- Sits where a jib arm changes from a closed box to a boom that is open below. Datum: middle of its top edge.
- Box on one side and boom on the other: both 170 mm wide and 111 mm high at this face, with 3 mm walls, and welded to it.
- It must keep the walls square to each other and in line.
- Two 10 mm and two 4 mm air tubes pass 88 mm below the top edge, between 27 mm on one side and 36 mm on the other.
- The two 3 mm steel ropes that carry the load pass 65 mm below the top edge, 22 mm to each side of the middle. They must not touch the plate.
- Load: about 0.4 kN m of bending goes from box to boom.
- Indoors, painted with the arm.
- Each arm has one: 60 a year.

Both sheet sections need a flat face to stand on, as they meet at an angle. A plate with their full outline, 170 x 111 mm, gives each its own square edge to weld to. It also holds the boom's sides apart at the point where the lower wall ends.

The tubes and ropes have to pass, so the middle is open: a window of 130 x 91 mm with 10 mm corner radii. The rim left is 20 mm wide at the sides and 10 mm above and below. Inside the 3 mm walls, 17 and 7 mm of it remain visible for setting the parts in line. The larger tubes run 8 mm above the lower rim, and the ropes about 35 mm above it, which is their nearest edge.

At 5 mm the plate is thicker than the walls, so it stays flat while they are welded to it. S355 matches the box. Laser cutting finishes it.

CAD program (build123d, mm):

```python
"""Bulkhead."""

import math
from build123d import *

CLIMB = 11
ROOT_H = 110
RISE = 3
BOOM_W = 170
BULKHEAD_T = 5
BULKHEAD_RIM = 20
BOOM_H = ROOT_H / math.cos(math.radians(CLIMB - RISE))

with BuildPart() as bulkhead:
    with BuildSketch():
        Rectangle(BOOM_W, BOOM_H, align=(Align.CENTER, Align.MAX))
        with Locations((0, -BOOM_H / 2)):
            RectangleRounded(BOOM_W - 2 * BULKHEAD_RIM, BOOM_H - BULKHEAD_RIM, 10, mode=Mode.SUBTRACT)
    extrude(amount=BULKHEAD_T)

result = bulkhead.part
```
